Two turning catches, left and right, hold an electrical box on its trunking. Heights count from the box's back, distances from the catch's axis.

- A 6 mm rod comes up through the back to height 50, with a 2.5 cross hole at height 9 running along the box. It turns the catch a quarter turn, in opposite senses left and right.
- The trunking's edge begins 9.5 from the axis; its far face is at height 49.5. Below height 28 the trunking stays 17.5 away.
- Turned open, the catch must clear the edge. Turned in, it should draw the box on by about 0.5.
- Pull: 250 N, acting 13 from the axis.
- An O-ring on the rod, 3.5 cord and 13 outside, must be squeezed about a fifth against the back.
- Indoor industrial air; 8,000 a year.

Claw, blind bore and seal seat in one small, strong piece suit metal injection moulding at 8,000 a year. 42CrMo4 gives the strength, and black paint the protection.

The shank is 9 across with a 6.1 bore, closed at the top. At 250 N and 13 off the axis it sees 3,250 Nmm, about 65 MPa. The claw reaches 16.5 out and is 11 wide and 2.6 thick past its root; there the stress is about 125 MPa. Turned open, its flank is 5.5 from the axis, 4 clear of the edge.

Both lower flanks of the claw are ramped by about 0.7. That draws the box on and lets one part serve left and right. A boss at height 9 takes a 2.5 spring pin. The flared foot holds the O-ring in a seat that squeezes it to 2.8. A thin heel stands out at height 23.

The model, in CadQuery:

```python
"""Hook."""

import cadquery as cq

DRAFT = 0.6
WALL = 2.5
HOOK_D = 9
HOOK_H = 54
HOOK_REACH = 16.5
GRIP_H = 49.5
HEEL_H = 23
ROD_D = 6
CROSS_PIN = 2.5
HOOK_PIN_H = 9
HOOK_BORE, HOOK_GAP, HOOK_PIN_L = ROD_D + 0.1, 0.6, 10
HOOK_SEAT = (14.4, 2.8)

r = HOOK_D / 2
post = cq.Workplane("XY", origin=(0, 0, HOOK_GAP)).circle(r).extrude(HOOK_H - HOOK_GAP)
flange = cq.Workplane("XY", origin=(0, 0, HOOK_GAP)).circle(HOOK_SEAT[0] / 2 + 1).extrude(3.6)

# boss for the pin
boss = (
    cq.Workplane("XZ")
    .center(0, HOOK_PIN_H)
    .circle(3.2)
    .extrude(HOOK_PIN_L / 2, both=True, taper=DRAFT)
)

# claw, with a lead-in under its tip
claw = (
    cq.Workplane("XZ")
    .polyline([
        (0, GRIP_H), (HOOK_REACH - 0.8, GRIP_H), (HOOK_REACH, GRIP_H + 0.5), (HOOK_REACH, GRIP_H + 2.1),
        (HOOK_REACH - 0.5, GRIP_H + 2.6), (7.5, GRIP_H + 2.6), (6.3, HOOK_H), (0, HOOK_H),
    ])
    .close()
    .extrude(r + 1, both=True, taper=DRAFT)
)

# ramps that draw the box on as the claw swings in
ramps = (
    cq.Workplane("YZ", origin=(r + 0.5, 0, 0))
    .polyline([(2.5, GRIP_H - 0.1), (r + 1.5, GRIP_H - 0.1), (r + 1.5, GRIP_H + 0.8)])
    .close()
    .extrude(HOOK_REACH)
    .mirror("XZ", union=True)
)

# heel
heel = (
    cq.Workplane("XZ")
    .polyline([(0, HEEL_H - 7.5), (HOOK_REACH, HEEL_H - 2.5), (HOOK_REACH, HEEL_H + 2.5), (0, HEEL_H + 7.5)])
    .close()
    .extrude(1.6, both=True)
)

bore = cq.Workplane("XY").circle(HOOK_BORE / 2).extrude(HOOK_H - WALL)
seat = cq.Workplane("XY").circle(HOOK_SEAT[0] / 2).extrude(HOOK_SEAT[1])
cross_pin = (
    cq.Workplane("XZ")
    .center(0, HOOK_PIN_H)
    .circle(CROSS_PIN / 2)
    .extrude(HOOK_PIN_L, both=True)
)

result = (
    post.union(flange)
    .union(boss)
    .union(claw)
    .cut(ramps)
    .union(heel)
    .cut(bore)
    .cut(seat)
    .cut(cross_pin)
)
```
